Please design the rim round three sides of a chair's folding side table. Datum: the front corner on the hinge side, at the top face. X runs rearward along the hinge side, Y outward.

- Ends: outer faces at X 0 and X 354.4. Corner brackets inside the frame fasten to each end with 4 mm rivets at Y 22 and 42, 17 mm below the top.
- Prop: a 6 mm pivot on the front end only, at Y 81, 12 mm below the top.
- It carries a 4 mm board, whose edge it must cover. The top has to hold an 87 mm wide can holder near the front and a 170 mm plate behind it.
- Hanging down, the table must stay within Y 270, and within Y 165 at the rear end, where a frame tube swings up as the chair folds.

Load: 50 N anywhere, including the rear outer corner, which has no prop. Rain and spills. 50,000 a year.

The load at the rear corner sets the section, because with a prop at the front only, the rim is twisted. A closed box resists that. Mine has 1.2 and 1.5 mm walls and a torsion constant of about 1,350 mm⁴; slit open, the same box would have about 36.

An extruded 6063-T6 profile, 8 mm wide and 24 mm high, gives me the box and, above it, a 5 mm groove with a lip that covers the board's edge. The bracket and pivot holes all pass through the box.

In plan the front is 248 mm deep, for the can holder. From X 183 the outer edge slants in by 23 degrees and would meet the rear end at Y 175; the bend there takes it back to Y 145, inside the frame tube's limit. A plate still fits there.

The three corners are bent to 45 mm, over five times the profile's width, to keep the groove open. That stretches the outer face by about 10%, more than T6 is sure to stand, so the profile is bent in temper T4 and aged to T6 afterwards. Holes are drilled after bending, so that they line up with the brackets.

The rim drains through its outer face at Y 248, which is the lowest side when the table hangs. Without drains, the groove there would be a gutter 6.5 mm deep with the board's edge in it, and the box, whose open ends then face up, would hold water too. The openings are centred at X 60 and at X 160: at each, a slot 20 mm long and 4.8 mm wide, 3.7 mm below the top, into the groove, and a 4 mm hole 15 mm below the top into the box. The slots are nearly as wide as the 5 mm groove because the hanging board slides down its 1 mm of play onto the outer wall, where its edge would cover all but 0.5 mm of a 4 mm hole. Beside the board, the slots stay open by 0.9 mm. They stop 0.1 mm short of the lip and of the box, so the box loses only the two small holes.

The part in CadQuery (millimetres):

```python
"""Table rim."""

from math import radians, tan
import cadquery as cq

TUBE = 25
DEPTH = 415
HOLE = 6.3
PLAY = 0.2
WASHER = 1.6
SPACERS = {"Spacer": 10, "Long spacer": 15}
SPACER, LONG_SPACER = SPACERS.values()
BAR_T = 3
LINK_Y = TUBE / 2 + WASHER + 0.5  # from a tube's axis to the link on it
TABLE_Y = LINK_Y + BAR_T + SPACER + PLAY
TABLE_L = DEPTH - LINK_Y - BAR_T - LONG_SPACER - PLAY - TABLE_Y
TABLE_W, TABLE_NOSE, TABLE_SLANT, TABLE_R = 248, 183, 23, 45
RIM_H, RIM_W, RIM_FLUTES, FLUTE = 24, 8, (3.5, 8, 21), 0.5
RIM_WEB, RIM_WALL = 1.5, 1.2  # a closed box, which keeps the table from twisting on its one stay
RIM_HOLE = 4.4
RIM_LINE = 17
RIM_RIVET_AT = (22, 42)
BOARD_T, BOARD_PLAY = 4, 1
GROOVE_Z = -RIM_WALL - BOARD_PLAY - BOARD_T
STAY_AT = (81, 12)
DRAIN_X, DRAIN_L, DRAIN_W = (60, 160), 20, BOARD_T + BOARD_PLAY - PLAY  # slots into the groove, on the side that hangs lowest
DRAIN_D, DRAIN_LINE = 4, 15  # holes into the box
RIM_HOLES = [*[(x, y, -RIM_LINE, RIM_HOLE) for x in (0, TABLE_L) for y in RIM_RIVET_AT], (0, STAY_AT[0], -STAY_AT[1], HOLE)]


def table_corners(inset):
    """The table's outline, set in from the rim's outer face."""
    slant, rear = radians(TABLE_SLANT), TABLE_L - inset
    nose, out = TABLE_NOSE - inset * tan(slant / 2), TABLE_W - inset
    return [(inset, inset), (inset, out), (nose, out), (rear, out - (rear - nose) * tan(slant)), (rear, inset)]


def rim_section():
    """X points inward and Y up. The board lies on the box, under the lip."""
    groove_h = BOARD_T + BOARD_PLAY
    box_w, box_h = RIM_W - RIM_WEB - RIM_WALL, RIM_H + GROOVE_Z - 2 * RIM_WALL
    return (
        cq.Sketch()
        .push([(RIM_W / 2, -RIM_H / 2)])
        .rect(RIM_W, RIM_H)
        .reset()
        .push([(RIM_WEB + RIM_W / 2, -RIM_WALL - groove_h / 2)])
        .rect(RIM_W, groove_h, mode="s")
        .reset()
        .push([(RIM_WEB + box_w / 2, GROOVE_Z - RIM_WALL - box_h / 2)])
        .rect(box_w, box_h, mode="s")
        .reset()
        .push([(0, -depth) for depth in RIM_FLUTES])
        .regularPolygon(FLUTE, 4, mode="s")
        .reset()
    )


line = cq.Wire.makePolygon([cq.Vector(x, y, 0) for x, y in table_corners(0)]).fillet(TABLE_R)
rim = cq.Workplane("XZ").placeSketch(rim_section()).sweep(line)
for x, y, z, d in RIM_HOLES:
    rim = rim.cut(cq.Workplane("YZ", origin=(x, y, z)).circle(d / 2).extrude(1.5 * RIM_W, both=True))
for x in DRAIN_X:
    slot = cq.Workplane("XZ", origin=(x, TABLE_W, GROOVE_Z + (BOARD_T + BOARD_PLAY) / 2)).slot2D(DRAIN_L, DRAIN_W)
    hole = cq.Workplane("XZ", origin=(x, TABLE_W, -DRAIN_LINE)).circle(DRAIN_D / 2)
    for drain in (slot, hole):
        rim = rim.cut(drain.extrude(RIM_W / 2, both=True))  # through the outer wall only

result = rim
```
